The foot is the lowest piece of a desktop robot arm and stands on the bench. Datum: base axis, y to the rear, bench at z = 0.

- Tray above, resting at z = 27: 88.4 mm round, flat front 63.9 mm wide at y = −47.2. A guide ring 85.8 mm across, left out in front of y = −28, reaches 1.5 mm down. Screw holes, 1.7 mm: (±35, −13), (±29.5, 22.5), (±12, 35).
- Fan under the tray: 30 × 30 × 10 mm at (0, 8), drawing air from the front.
- Fixing plate inside, entering from the front: 38 × 78 × 5 mm, y −51 to 27. M4 threads at (±13, ±20) for bolts from below, M3 at (±13, −29).
- Toy-brick pegs at (±24, ±8): 4.85 mm, collar 6.4 × 0.9 mm, bead free behind 7 mm.

Blocked at full stretch, the arm tilts the base with 4.8 N m. Dry classroom, 110 × 110 mm of bench, 4,000 a year.

The foot must pass a tilting load to the bench, let air in and hide a plate. At 4,000 a year with this many bosses, I mould it in ABS with 2.4 mm walls.

The 3 mm floor is clamped between plate and bench, so the bolts pull on metal: 4.8 / (2 × 0.026) = 92 N each. The floor runs forward as a tongue to y = −53, under the whole plate.

A bay 57 mm wide opens the front. The plate slides in through it, and the fan draws air through the 14 mm between floor and visor, of which 9 mm stay free over the plate. The visor, 58.4 mm wide, closes the top of the bay under the tray's flat front. A slide in the mould forms both.

Six hollow pillars rise to the tray. Their 4.4 mm bores end 1.5 mm below the top, so short screws reach the tray from below. The peg sockets stop at 7 mm and are open above for the bead.

CAD program (build123d, mm):

```python
"""Base foot."""

import math
from build123d import *

DRAFT_ANGLE = 0.7
DRAFT = math.tan(math.radians(DRAFT_ANGLE))
CLEAR = 2.3
SINK = 4.4
SINK_WALL = 1.2
SINK_FLOOR = 1.5
CLEARANCE, COUNTERSINK = {2: 2.4, 2.5: 2.9, 3: 3.4, 4: 4.5}, 6.72
FOOT_D = 91
BASE_WALL = 2.4
FOOT_H = 27
FOOT_EDGE = 0.6
PANEL_EDGE = 1.2
FOOT_SCREWS = [(side * x, y) for x, y in ((35, -13), (29.5, 22.5), (12, 35)) for side in (-1, 1)]
FLOOR_T = 3
BAY_W, BAY_BACK, TONGUE_Y = 57, -32.5, -53
VISOR_W, VISOR_Y, VISOR_LOW, VISOR_R = 58.4, -46.5, 17, 5
PLATE_SCREWS = [(-13, -29), (13, -29)]
MOUNT_HOLES = [(x, y) for x in (-13, 13) for y in (-20, 20)]  # M4
PEG_D, PEG_GRID, PEG_DEEP = 4.85, 8, 7  # construction-toy pegs on their 8 mm grid; a peg's bead snaps out behind that depth
PEG_SINK, PEG_SINK_DEEP = 6.4, 0.9  # for a peg's collar
BASE_PEGS = [(x * PEG_GRID, y * PEG_GRID) for x in (-3, 3) for y in (-1, 1)]
CENTRE, FAR, CUT = [(0, 0)], 200, Mode.SUBTRACT
UP = (Align.CENTER, Align.CENTER, Align.MIN)


def rounds(places, d, start, end, mode=Mode.ADD, draft=0):
    """Bosses or holes along z, d across at start; with draft they widen toward end."""
    length = abs(end - start)
    with Locations(*[Location((x, y, start), (0 if end > start else 180, 0, 0)) for x, y in places]):
        if draft:
            Cone(d / 2, d / 2 + draft * length, length, align=UP, mode=mode)
        else:
            Cylinder(d / 2, length, align=UP, mode=mode)


def blocks(places, size, start, end, mode=Mode.ADD, draft=0):
    """Ribs or pockets along z, of that size at start; with draft they widen toward end."""
    if not draft:
        with Locations(*[(x, y, (start + end) / 2) for x, y in places]):
            Box(*size, abs(end - start), mode=mode)
        return
    for x, y in places:
        ends = []
        for z, more in ((start, 0), (end, 2 * draft * abs(end - start))):
            with BuildSketch(Plane((x, y, z))) as outline:
                Rectangle(size[0] + more, size[1] + more)
            ends.append(outline.sketch.face())
        loft(ends, ruled=True, mode=mode)


def turned(profile, mode=Mode.ADD, start=0, arc=360):
    """A profile of (radius, z), revolved about z."""
    with BuildSketch(Plane.XZ.rotated((0, 0, start))) as section:
        with BuildLine():
            Polyline(*profile, close=True)
        make_face()
    revolve(section.sketch, Axis.Z, arc, mode=mode)


def prism(plane, outline, half, mode=Mode.ADD):
    """An outline on a plane, extruded to both sides."""
    with BuildSketch(plane) as section:
        with BuildLine():
            Polyline(*outline, close=True)
        make_face()
    extrude(section.sketch, amount=half, both=True, mode=mode)


def visor_pocket(more=0):
    with BuildPart() as pocket:
        size = (VISOR_W - 2 * BASE_WALL - 0.4 + 2 * more, 2 * (BAY_BACK - VISOR_Y - BASE_WALL + more))
        blocks([(0, BAY_BACK)], size, VISOR_LOW + BASE_WALL - more, FOOT_H + 1, draft=DRAFT)
    return pocket.part


def bay_outline(front, top):
    """The bay seen from the side; its floor falls toward the front."""
    return [(BAY_BACK, FLOOR_T), (BAY_BACK, top), (front, top), (front, FLOOR_T - DRAFT * (BAY_BACK - front))]


r, lean = FOOT_D / 2, DRAFT * FOOT_H
with BuildPart() as foot:
    turned([(0, 0), (r - lean - 1, 0), (r - lean, 1), (r, FOOT_H - FOOT_EDGE), (r - FOOT_EDGE, FOOT_H), (r - BASE_WALL, FOOT_H),
            (r - BASE_WALL - lean, FLOOR_T), (0, FLOOR_T)])
    with BuildSketch():  # the floor runs on as a tongue
        with Locations((0, (TONGUE_Y + BAY_BACK) / 2)):
            Rectangle(BAY_W - 1, BAY_BACK - TONGUE_Y)
        fillet(vertices().group_by(Axis.Y)[0], 2)
    extrude(amount=FLOOR_T)
    prism(Plane.YZ, bay_outline(TONGUE_Y - 1, FOOT_H), BAY_W / 2, CUT)
    with BuildSketch(Plane.XZ.offset(-BAY_BACK)) as visor:
        with Locations((0, VISOR_LOW)):
            Rectangle(VISOR_W, FOOT_H - VISOR_LOW + 1, align=(Align.CENTER, Align.MIN))
        fillet(visor.vertices().group_by(Axis.Y)[0], VISOR_R)
    extrude(amount=BAY_BACK - VISOR_Y, taper=DRAFT_ANGLE)
    fillet(foot.faces().filter_by(Plane.XZ).sort_by_distance((0, VISOR_Y, FOOT_H - 3))[0].edges(), PANEL_EDGE - 0.4)
    blocks(CENTRE, (FAR, FAR), FOOT_H, FAR, CUT)
    add(visor_pocket(), mode=CUT)
    rounds(FOOT_SCREWS, SINK + 2 * SINK_WALL, FOOT_H, FLOOR_T, draft=DRAFT)
    rounds(BASE_PEGS, PEG_D + 3, PEG_DEEP, FLOOR_T, draft=DRAFT)
    rounds(FOOT_SCREWS, SINK, FOOT_H - SINK_FLOOR, 0, CUT, DRAFT)
    rounds(FOOT_SCREWS, CLEAR, FOOT_H, FOOT_H - SINK_FLOOR, CUT)
    rounds(BASE_PEGS, PEG_D - 0.05, PEG_DEEP, 0, CUT, DRAFT)
    rounds(BASE_PEGS, PEG_SINK, PEG_SINK_DEEP, 0, CUT, DRAFT)
    rounds(MOUNT_HOLES, CLEARANCE[4], 0, FLOOR_T, CUT)
    rounds(PLATE_SCREWS, CLEARANCE[3], 0, FLOOR_T, CUT)
    rounds(PLATE_SCREWS, COUNTERSINK, 0, (COUNTERSINK - CLEARANCE[3]) / 2, CUT, -1)

result = foot.part
```
